Each lift actuator of a standing wheelchair has its motor beside its screw, and a pair of gears joins them at 1:1. Two actuators per chair make 1,200 gears a year.

- Shafts: both 8 mm, 41 mm apart.
- Room for each gear: 44.5 mm diameter, 22 mm long, greased.
- At one end a 608 bearing (bore 8 mm) sits against the screw's gear. Only its inner ring may be touched.
- Torque: 1.5 N m at 200 rpm; a brake behind the motor slips at 2.8 N m.
- The screw's gear must also hold the screw against an 800 N pull.
- At the other end, a hand crank of 8 mm hexagon drives the motor's gear with up to 3.9 N m when power fails. The motor shaft stops 5.2 mm inside the gear's end.

Equal gears 41 mm apart have a pitch diameter of 41 mm, so module 1 with 41 teeth fits exactly, and the 43 mm tips clear the 44.5 mm room. At 2.8 N m the teeth carry 2.8 / 0.0205 = 137 N. Over a 10 mm face that is about 35 MPa at the root, which C45 bears without hardening.

I make one gear for both shafts. It has an M5 thread for a set screw on the motor, and a 3 mm cross hole for a pin through the screw, which also takes the 800 N pull. Both lie in a 17 mm hub, 14 mm from the toothed end. The hub's last millimetre is turned down to 10.4 mm, so that it meets only the bearing's inner ring.

The toothed end has a broached hexagon of 8.1 mm, 5 mm deep, for the hand crank; it ends just before the motor shaft.

The blank is turned and reamed, then hobbed, with each tooth 0.08 mm thinner than half the pitch, for backlash.

CAD program (CadQuery, mm):

```python
"""Spur gear. On the motor it takes a set screw, and the hand crank in its hexagon socket; on the lead screw a cross pin, which also carries the pull of a seated user, up to 800 N."""

import math
import cadquery as cq


def polar(radius, angle):
    return radius * math.cos(math.radians(angle)), radius * math.sin(math.radians(angle))


MODULE, TEETH, GEAR_T, GEAR_HUB, GEAR_L, BACKLASH = 1, 41, 10, 17, 19, 0.08
JOURNAL = 8
WINDER_HEX = 8
WINDER_SOCKET = 5


def gear_outline():
    """Involute teeth of 20 degrees, one centred on x."""
    pitch = MODULE * TEETH / 2
    base = pitch * math.cos(math.radians(20))

    def roll(radius):
        a = math.acos(min(base / radius, 1))
        return math.tan(a) - a

    def half_tooth(r):
        return math.degrees((math.pi * MODULE / 2 - BACKLASH) / (2 * pitch) + roll(pitch) - roll(r))

    radii = (pitch - 1.25 * MODULE, pitch, pitch + MODULE)
    outline = cq.Workplane("XY").moveTo(*polar(radii[0], -half_tooth(radii[0])))
    for k in range(TEETH):
        rise, fall = ([polar(r, 360 * k / TEETH + way * half_tooth(r)) for r in radii] for way in (-1, 1))
        outline = outline.threePointArc(rise[1], rise[2]).lineTo(*fall[2]).threePointArc(fall[1], fall[0])
        if k < TEETH - 1:
            outline = outline.lineTo(*polar(radii[0], 360 * (k + 1) / TEETH - half_tooth(radii[0])))
    return outline.close()


GEAR_SCREW = GEAR_T + 4

gear = (
    gear_outline().extrude(GEAR_T)
    .faces(">Z").workplane(origin=(0, 0, 0)).circle(GEAR_HUB / 2).extrude(GEAR_L - 1 - GEAR_T)
    .faces(">Z").workplane(origin=(0, 0, 0)).circle(10.4 / 2).extrude(1)
    .faces(">Z").workplane(origin=(0, 0, 0)).hole(JOURNAL)
)

# hexagon socket for the hand crank
socket = cq.Workplane("XY").polygon(6, 2 * (WINDER_HEX + 0.1) / math.sqrt(3)).extrude(WINDER_SOCKET)
relief = cq.Workplane("XY").circle((WINDER_HEX + 0.3) / 2).extrude(WINDER_SOCKET + 0.5)

# set screw from one side, cross pin right through the hub
set_screw = cq.Workplane("YZ", origin=(GEAR_HUB / 2, 0, GEAR_SCREW)).circle(5 / 2).extrude(-6)
cross_pin = cq.Workplane("XZ", origin=(0, 0, GEAR_SCREW)).circle(3 / 2).extrude(GEAR_HUB, both=True)

result = gear.cut(set_screw).cut(socket).cut(relief).cut(cross_pin)
```
